- Datum: the left hip's pitch axis, along x, outward positive; y backward, z up.
- The piece hangs under the hip yoke of a small walking robot and holds the servo that swings the thigh.
- Servo, lying level: case 35 x 15, y -7.5 to 27.5, ears seated at x = 4.3, ear holes at y -11 and 31, rear end x = -16.7. Stall 1.5 N m.
- Thigh: cheeks with inner faces at x = ±20.8. The outer one is on the horn. The inner one turns on a sleeve held by an M2 screw on the axis, with a 1.3 mm gap.
- Above: a 1 mm cover, underside z = 13.8. Three M2 screws pass up through it into the yoke at (x, y) = (-13, -2), (-13, 13) and (-2, 13).
- Four servo leads come past the rear and need a tie.
- Body weight 13 N on one leg; five a year.

The whole leg hangs here, so the servo and the opposite pivot share one folded channel of 2 mm 5052-H32. Its web lies on top as the mounting face, with the ear plate and back plate hanging from it.

The three screws come from below, so the web has 2.4 mm clearance holes and the threads are in the yoke. At stall the servo twists the clamp with 1.5 N m; over the 15 mm between the screw rows that is 100 N on the single front screw, about 48 MPa in an M2.

The web starts 5.5 mm ahead of the axis, to surround that front screw. It ends at y = 33.5, beyond the rear ear's hole, because the strips beside the servo's window are only 2 mm wide and shouldn't carry the ear alone.

The back plate's outside at x = -19.5 leaves the thigh its 1.3 mm. Its tail reaches y = 38 and has a 3 mm hole, so the leads are tied behind the servo.

CAD program (CadQuery, mm):

```python
"""Left hip clamp, drawn about the hip's pitch axis with x outward, y down and z backward: the brief's (x, y, z) is (x, -z, y) here."""

import cadquery as cq

B = 2  # frames, clamps and all that is tapped: one diameter of M2 thread, tightened to 0.15 N m
T = 1.2  # limb shells and light brackets
BEND_B = 2 * B
TAPPED, CLEAR = 2.0, 2.4  # holes for M2


class Servo:
    """A hobby servo about its output: the ears' underside is z = 0, the long end lies at -x, the lead leaves at +x."""

    def __init__(self, length, width, near, up, collar):
        self.length, self.width, self.near, self.far = length, width, near, length - near
        self.holes = (near + EAR_PITCH, -self.far - EAR_PITCH)
        self.face = up + collar + HORN_H  # ears to the horn's face
        self.rail = width / 2 + RAIL_W  # axis to the edges of its clamp's ear plate
        self.web = self.rail + BEND_B  # and to the outside of the clamp's web
        self.swing = self.holes[0] + EAR_END  # radius that the near ear sweeps
        self.ear_top = EAR_END - self.holes[1] + 0.5  # an ear plate reaches this far at least


EAR_PITCH = 3.5
EAR_END = 2
WINDOW_PLAY, RAIL_W = 0.25, 2.3  # round a servo's case, and from the case to the edge of a clamp's ear plate
NOTCH_W, NOTCH_L = 4.6, 1.5  # lets the lead through a window beside the case
HORN_H = 5
LEG = Servo(length=35, width=15, near=7.5, up=9.5, collar=2)
FORK_GAP = 1.3  # the bush's flange, and end play for the bends of fork and clamp
LEG_W = 44
HALF = LEG_W / 2
HORN_X = HALF - T  # a fork's inner faces
EAR_X = HORN_X - LEG.face
BACK_X = FORK_GAP - HORN_X  # a clamp's back plate
WEB = LEG.web
TIE_HOLE, TIE_REACH = 3, 5.2  # for a cable tie in a clamp: the hole, and from its middle to the edge that the tie goes round
HIP_TAIL = 38
HIP_TIE = (7 - TIE_REACH, HIP_TAIL - 3.5)
HIP_SCREWS = [(-13, -2), (-13, 13), (-2, 13)]
NEAR, FAR = -5.5, LEG.ear_top  # ends of the web


def side(x):
    """Sketches in (y, z); extrudes toward +x."""
    return cq.Workplane("YZ", origin=(x, 0, 0))


def front(y):
    """Sketches in (x, z); extrudes toward -y."""
    return cq.Workplane("XZ", origin=(0, y, 0))


def level(z):
    """Sketches in (x, y); extrudes upward."""
    return cq.Workplane("XY", origin=(0, 0, z))


def plate(x, corners):
    """A plate with corners (y, z), or (y, z, radius) where they are rounded."""
    body = side(x).polyline([c[:2] for c in corners]).close().extrude(B)
    for y, z, *radius in corners:
        if radius:
            body = body.edges(cq.selectors.NearestToPointSelector((x + B / 2, y, z))).fillet(radius[0])
    return body


rail = LEG.rail

# The web, with its bends toward the ear plate and the back plate
channel = (
    level(NEAR)
    .moveTo(BACK_X, -rail)
    .radiusArc((BACK_X + BEND_B, -WEB), -BEND_B)
    .lineTo(EAR_X - BEND_B, -WEB)
    .radiusArc((EAR_X, -rail), -BEND_B)
    .lineTo(EAR_X - B, -rail)
    .radiusArc((EAR_X - BEND_B, B - WEB), BEND_B - B)
    .lineTo(BACK_X + BEND_B, B - WEB)
    .radiusArc((BACK_X + B, -rail), BEND_B - B)
    .close()
    .extrude(FAR - NEAR)
)

# Ear plate, rounded about the axis at its near end
ear_x = EAR_X - B
near_end = (
    side(ear_x)
    .circle(LEG.swing)
    .extrude(B)
    .intersect(side(ear_x).center(0, -LEG.swing / 2).rect(2 * rail, LEG.swing).extrude(B))
)
ear = plate(ear_x, [(-rail, NEAR), (-rail, FAR), (4, FAR, 2), (rail, LEG.far + 2, 2), (rail, NEAR)]).union(near_end)

# Window, notch for the lead and ear holes
window = (
    side(ear_x)
    .center(0, LEG.length / 2 - LEG.near)
    .rect(LEG.width + 2 * WINDOW_PLAY, LEG.length + 2 * WINDOW_PLAY)
    .extrude(B)
    .edges("|X")
    .fillet(0.6)
)
notch = side(ear_x).center(0, -LEG.near).rect(NOTCH_W, 2 * NOTCH_L).extrude(B).edges("|X").fillet(0.5)
ear_holes = side(ear_x).pushPoints([(0, -x) for x in LEG.holes]).circle(TAPPED / 2).extrude(B)
ear = ear.cut(window).cut(notch).cut(ear_holes)

# Back plate for the pivot
back = plate(
    BACK_X,
    [
        (-rail, NEAR),
        (-rail, FAR),
        (-7.5, HIP_TAIL, 2),
        (7, HIP_TAIL, 1.5),
        (7, HIP_TAIL - 7.5, 2),
        (0, 17, 4),
        (7, 5, 5),
        (7, -7, 6),
        (-7, -7, min(4, NEAR + 6)),
        (-7, NEAR),
    ],
)
back = back.cut(side(BACK_X).circle(TAPPED / 2).extrude(B))
back = back.cut(side(BACK_X).center(*HIP_TIE).circle(TIE_HOLE / 2).extrude(B))

hip = channel.union(ear).union(back)
hip = hip.cut(front(B - WEB).pushPoints(HIP_SCREWS).circle(CLEAR / 2).extrude(B))

result = hip
```
